Design the block that guides the sprung pad of a label applicator. It hangs under the applicator's head arm.

Datum: middle of the block's back, on the rods' level; x toward the pallet, z up.
- Two 8 mm rods at y = ±44 run along x in four ball bushes, 15 mm outside, 17 long, 176 N each. The pad travels 15 mm.
- The head arm's underside is at z = 48. Its four M5 screws are at x = 7.8 and 26.8, y = ±31, and reach 10 mm down.
- A 7 mm cable comes down at x = 14, y = 0 and turns forward.
- The pad's carrier comes back to x = 49, where a 13 mm rubber buffer with an M4 stud stops it.
- A 6 mm steel pin at y = 12, z = 0 moves with the pad. An M5 x 0.5 switch at x = 27 must see it from 0.5 mm.
- A wrist drum lies behind x = -5, and a link below z = -18.
- A 12 mm rubber blanking plug sits in the block's -y side at x = 21.8, z = 18, and goes 6 mm deep.
- Press: 40 N, up to 80 mm off centre.
- 100 a year.

An off-centre press tries to cock the rods in their bushes, so bush spacing comes first. The carrier's end at x = 49 less the 13 mm buffer puts the front face at 36 mm. Two bushes per bore then sit 19 mm apart between centres. The moment of 40 x 0.08 = 3.2 N m loads each bush with 3.2/(2 x 0.019) = 84 N, about half its rating.

I mill the block from 6061 aluminium in two set-ups on a five-axis mill, which reaches the front, the top and the plug's side in the first and faces the back in the second, and anodise it. The bores go straight through at 15.03 mm, and the bushes are glued in, which avoids squeezing them.

The body is 108 mm wide and ends at z = -12, 6 mm above the link. Above z = 28 it narrows to 84 mm. A notch 48 mm wide, down to z = 16, leaves two posts for the M5 threads and a way for the cable.

The contact pin runs in a 7 mm bore. The switch screws down from the notch until its face is 3.5 mm above the pin's axis, so 0.5 mm off the pin. A 12 mm blind hole in one side takes a plug.

CAD program (OpenSCAD, mm):

```openscad
// Guide block.

$fn = 96;

PITCH = [[2.5, 0.45], [3, 0.5], [4, 0.7], [5, 0.8], [6, 1], [8, 1.25], [10, 1.5], [12, 1.75]];  // ISO 261, coarse
SWITCH_GAP = 0.5;
PORT_D = 12;
WRIST_D = 90;
WRIST_TOP = 1294;
PAD_MIDDLE = 1246;
PAD_FACE = 153.6;
FOAM_T = 5;
FACE_T = 3;
PLENUM_T = 13;
PAD_BACK = PAD_FACE - FOAM_T - FACE_T - PLENUM_T;
PAD_TILT = 8;
CARRIER_T = 16;
CARRIER_H = 35;
PAD_PIVOT = PAD_BACK - CARRIER_T / 2 * cos(PAD_TILT) - CARRIER_H / 2 * sin(PAD_TILT);
ROD_L = 64;
ROD_Y = 44;
BLOCK_L = 36;
BLOCK_W = 108;
BLOCK_BOTTOM = 1234;
BALL_BUSH = [15, 17];  // LM8S
BLOCK_BACK = PAD_PIVOT - CARRIER_T / 2 - ROD_L;
BLOCK_SCREWS = [for (x = [58, 77], side = [-1, 1]) [x, side * 31]];
BLOCK_PLUG = [72, 1264];
NOTCH_FLOOR = 16;
CONTACT = [BLOCK_L - 9, 12];
FLAG_D = 6;
CONTACT_FACE = FLAG_D / 2 + SWITCH_GAP;
EPS = 0.01;

low = BLOCK_BOTTOM - PAD_MIDDLE;
high = WRIST_TOP - PAD_MIDDLE;
shoulder = 28;

// A stepped hole down from the origin: [diameter, depth] from the mouth down.
module sink(steps) {
    rotate_extrude()
        polygon([
            [0, EPS],
            [steps[0][0] / 2, EPS],
            for (step = steps) [step[0] / 2, -step[1]]
        ]);
}

module drill(d, depth, point = false) {
    sink([[d, depth], [0, depth + (point ? 0.3 * d : 0)]]);
}

// A blind thread, with its core hole three pitches deeper.
module tap(m, depth) {
    pitch = lookup(m, PITCH);
    core = round((m - pitch) * 20) / 20;
    deep = depth + 3 * pitch;
    sink([[m, depth], [core, depth], [core, deep], [0, deep + 0.3 * core]]);
}

module side() {
    difference() {
        // round the inner corners above the shoulders
        offset(r = -7) offset(delta = 7) {
            offset(r = 3) offset(delta = -3)
                translate([-BLOCK_W / 2, low])
                    square([BLOCK_W, shoulder - low]);
            translate([3 - WRIST_D / 2, low + 5])
                square([WRIST_D - 6, high - low - 5]);
        }
        // the head cable comes down into this notch
        translate([0, high])
            offset(r = 7)
                square([48 - 14, 2 * (high - NOTCH_FLOOR) - 14], center = true);
    }
}

difference() {
    rotate([90, 0, 90])
        linear_extrude(BLOCK_L)
            side();

    // ball bushings
    for (y = [-ROD_Y, ROD_Y])
        translate([BLOCK_L, y, 0])
            rotate([0, 90, 0])
                drill(BALL_BUSH[0] + 0.03, BLOCK_L + EPS);

    // screws from the top
    for (spot = BLOCK_SCREWS)
        translate([spot[0] - BLOCK_BACK, spot[1], high])
            tap(5, 12);

    translate([BLOCK_L, 0, 0])
        rotate([0, 90, 0])
            tap(4, 11);

    // contact bore and its clamping screw
    translate([BLOCK_L, CONTACT[1], 0])
        rotate([0, 90, 0])
            drill(2 * CONTACT_FACE, BLOCK_L + EPS);
    translate([CONTACT[0], CONTACT[1], NOTCH_FLOOR])
        drill(5, NOTCH_FLOOR);

    // plug in the side
    translate([BLOCK_PLUG[0] - BLOCK_BACK, -BLOCK_W / 2, BLOCK_PLUG[1] - PAD_MIDDLE])
        rotate([90, 0, 0])
            drill(PORT_D, 10, point = true);
}
```
